A drone hub needs 7,200 small spacers a year that hold pairs of laminate plates 38.2 mm apart, some upright and some level. An M3 screw enters each end through the plate and reaches 5.5 to 6 mm into the spacer; tightened to 0.5 N m, it pulls with about 830 N. At one position the screw's axis lies only 2.5 mm above a deck, so the spacer may be no more than 5 mm across. They are handled by the builder and used outdoors.

The distance of 38.2 mm must be the same at every place, and it isn't a stock standoff length, so the piece is turned from 5 mm bar in aluminium 6061-T6.

Both ends are tapped M3, 7 mm deep, which leaves at least 1 mm beyond the longest screw. The core holes go down to 8.5 mm so that the tap has room. The middle stays solid.

At 5 mm diameter the end face round the thread's mouth carries the clamp load. Its area is about π/4 × (4.6² − 3.4²) = 7.5 mm² after the chamfers, so 830 N gives 110 MPa, well below the yield of this alloy. The laminate under it is the softer partner.

The outer edges have 0.2 mm chamfers and the thread mouths are opened by 0.2 mm, so neither burrs nor a raised first thread spoil the length. Anodising protects the surface.

The part in build123d (millimetres):

```python
"""Hub standoff."""

import math
from build123d import *

THIN = 1.5
PLAY = 0.2
SCREW_D = 3
STANDOFF_D, END_CHAMFER = 5, 0.2
THREAD_DEPTH, CORE_D, CORE_DEPTH, DRILL_POINT, MOUTH = 7, 2.5, 8.5, 140, 0.2
CHANNEL = 35  # between the sides of an arm or a leg
ARM_WIDTH = CHANNEL + 2 * THIN
RIB_GAP = ARM_WIDTH + PLAY  # between the plates that this piece holds apart
SPIGOT_D = 5
SPIGOT_FLAT = 2.1
length = RIB_GAP
diameter = STANDOFF_D
spigot = 0

tip = CORE_D / 2 / math.tan(math.radians(DRILL_POINT / 2))
with BuildPart() as bar:
    Cylinder(diameter / 2, length, align=(Align.CENTER, Align.CENTER, Align.MIN))
    if spigot:
        with BuildSketch(Plane.XY, Plane.XY.offset(length - spigot)):
            Circle(diameter / 2)
            Circle(SPIGOT_D / 2, mode=Mode.SUBTRACT)
        extrude(amount=spigot, mode=Mode.SUBTRACT)
    rims = bar.edges().filter_by(GeomType.CIRCLE).group_by(Axis.Z)
    chamfer(rims[0] + rims[-1], END_CHAMFER)
    if spigot:
        with Locations([(0, SPIGOT_FLAT, z) for z in (0, length - spigot)]):
            Box(diameter, diameter, spigot, align=(Align.CENTER, Align.MIN, Align.MIN), mode=Mode.SUBTRACT)
    for end in (Plane.XY, Plane(origin=(0, 0, length), x_dir=(1, 0, 0), z_dir=(0, 0, -1))):
        with BuildSketch(Plane(origin=end.origin, x_dir=end.x_dir, z_dir=-end.y_dir)):
            Polygon((0, 0), (SCREW_D / 2 + MOUTH, 0), (SCREW_D / 2, MOUTH), (SCREW_D / 2, THREAD_DEPTH),
                    (CORE_D / 2, THREAD_DEPTH), (CORE_D / 2, CORE_DEPTH), (0, CORE_DEPTH + tip), align=None)
        revolve(axis=Axis.Z, mode=Mode.SUBTRACT)

result = bar.part
```
